The coolant tank of a laser chiller is filled through the roof and also hangs from it, about half a kilogram when full, by this one part. Measured from the underside of the 1.5 mm roof, the tank's blow-moulded HDPE stub, 36 mm bore and 40 mm outside, ends 11.5 mm down, and the roof has a 33 mm hole with two M3 screw holes 43 mm apart across it. A screw cap with closure thread 32 × 4.23 fits on top; its seal sits 17.5 mm above its lower edge, which has to stay clear of the roof, and a 3 mm sponge ring under the roof keeps spills out. It meets distilled water, plain or with up to 20% glycol.

It has to join an HDPE tank for good, so I mould it in HDPE and spin weld it: a ring 36 mm across enters the stub, and a shoulder lands on its rim.

The thread stands 24.4 mm above the roof's underside, which holds the cap's edge 5 mm above the roof. It runs 13.5 mm down from the rim, further than the cap needs, so the cap stops on its seal and not on the thread's end. The 24 mm bore leaves about 4 mm of wall, measured to the thread's crest.

A flange of 62 × 46 × 3 mm carries the tank. Two pads on it, 2 mm high, bear on the roof and set the gap for the sponge ring. Holes through the pads take threaded M3 inserts for the roof screws, and small bosses below close their lower ends. Bore and pads have draft.

The part in CadQuery (millimetres):

```python
"""Filler neck. The tank hangs by it from the roof, whose underside is z = 0. Two pads stop the sponge ring's squeeze."""

import cadquery as cq

T = 1.5
TOP = 346
ROOF = TOP - T
NECK_D = 32
NECK_SCREW = 21.5
CAP_Z = 351
CAP_H = 22
CAP_TOP = 2.5
LINER_T = 2
LINER_SQUEEZE = 0.4
NECK_TOP = CAP_Z + CAP_H - CAP_TOP - LINER_T + LINER_SQUEEZE
NECK_THREAD_L = 13.5  # runs on past the cap's thread, so that the cap stops on its liner
NECK_BORE, NECK_HOLE, NECK_FLANGE, NECK_WALL, NECK_GAP, STUB_H = 24, 36, (62, 46, 15), 3, 2, 3
TANK_Z = 240
TANK_H = 90
TANK_WALL = 2

r, top, foot, flange = NECK_D / 2, NECK_TOP - ROOF, TANK_Z + TANK_H + STUB_H - ROOF, -NECK_GAP - NECK_WALL
spigot, shoulder = NECK_HOLE / 2, NECK_HOLE / 2 + TANK_WALL
screws = [(-NECK_SCREW, 0), (NECK_SCREW, 0)]

neck = (
    cq.Workplane("XZ")
    .polyline([(0, flange), (spigot - 1.7, flange), (spigot - 1.5, foot - STUB_H), (spigot - 0.05, foot - STUB_H), (spigot, foot),
               (shoulder - 0.1, foot), (shoulder, flange), (r + 0.2, -NECK_GAP), (r, top - NECK_THREAD_L), (r, top), (0, top)])
    .close()
    .revolve(360, (0, 0, 0), (0, 1, 0))
)
length, width, corner = NECK_FLANGE
plate = (
    cq.Workplane("XY", origin=(0, 0, flange))
    .placeSketch(cq.Sketch().rect(length, width).vertices().fillet(corner))
    .extrude(NECK_WALL, taper=1)
)
pads = (
    cq.Workplane("XY", origin=(0, 0, -NECK_GAP))
    .pushPoints(screws)
    .slot2D(22, 8, 90)
    .extrude(NECK_GAP, taper=1)
)
bosses = (
    cq.Workplane("XY", origin=(0, 0, flange - NECK_WALL))
    .pushPoints(screws)
    .eachpoint(lambda loc: cq.Solid.makeCone(3.9, 4, NECK_WALL).moved(loc))
)
pilots = (
    cq.Workplane("XY", origin=(0, 0, -6))
    .pushPoints(screws)
    .eachpoint(lambda loc: cq.Solid.makeCone(1.95, 2.01, 6).moved(loc))
)
bore = cq.Workplane(obj=cq.Solid.makeCone(NECK_BORE / 2 + 0.4, NECK_BORE / 2, top - flange, pnt=cq.Vector(0, 0, flange)))

result = neck.union(plate).union(pads).union(bosses).cut(pilots).cut(bore)
```
